A 125 A breaker pole is calibrated by an M3 x 3 setting screw that bends a steel heater leg. We need the piece that holds this screw. Its reaction must go back into the copper terminal from which the leg hangs, not into the plastic case, which would creep and lose the setting.

- The screw's axis is 8.7 mm below the terminal's underside.
- The leg is 14 mm wide and 1 mm thick. An insulating button lies between leg and screw. From the button's face to the case wall behind there is 2.35 mm.
- A 3.4 mm hole in that wall gives access to the screw.
- Over this gap the terminal is 24.2 mm wide.

The leg yields at about 80 N (14 x 1² / 4 x 200 MPa / 8.7 mm), which roughly limits the screw's push. The holder must stay elastic. The leg runs hot in service. Two poles a board make 6,000 a year.

There is only 2.35 mm between button and wall, so this is a flat steel plate, 2 mm thick, standing on edge under the terminal. It leaves 0.1 mm to the button and 0.25 mm to the wall. It is blanked from strip, then drilled and tapped.

The plate is 14 mm wide, like the leg, but twice as thick, so it has four times the section modulus. At 80 N the bending at its top is 80 x 8.7 / 9.3 mm³ = 75 MPa. The leg takes its set while the bracket springs back.

The M3 thread runs through the full 2 mm, which gives four turns at 0.5 mm pitch. The plate goes on 4.5 mm below the screw's axis, so 3 mm of steel remains under the thread. The lower corners are rounded to 2 mm.

The top edge, 14 x 2 mm, is brazed to the terminal. A flash of copper helps the braze to wet it.

CAD program (CadQuery, mm):

```python
"""Main setting bracket. Hangs from the main's terminal beside the heater and carries the setting screw, so that the setting's force runs through no plastic.

The origin is on the screw's axis, in the face toward the button; Y points up to the terminal's underside, Z to the case wall."""

import cadquery as cq

M3 = 3
PAN_T = 1.5
PAN_BACK = 6
PAN_FACE = PAN_BACK + PAN_T
RAIL_H = 7.5
RAIL_FACE = PAN_FACE + RAIL_H
LINK_T = 4
FILM_T = 0.5
SHELL_H = 24
BUS_Z = PAN_FACE + FILM_T + SHELL_H
SETTING_Y = 10.3
BRACKET_W = 14
BRACKET_T = 2
BRACKET_EYE = 4.5

plate_y = BUS_Z - RAIL_FACE + LINK_T / 2
top = plate_y - SETTING_Y

bracket = (
    cq.Workplane("XY", origin=(0, -BRACKET_EYE, 0))
    .box(BRACKET_W, top + BRACKET_EYE, BRACKET_T, centered=(True, False, False))
    .edges("|Z and <Y")
    .fillet(BRACKET_T)
    .faces(">Z")
    .workplane(origin=(0, 0, 0))
    .hole(M3)
)

result = bracket
```
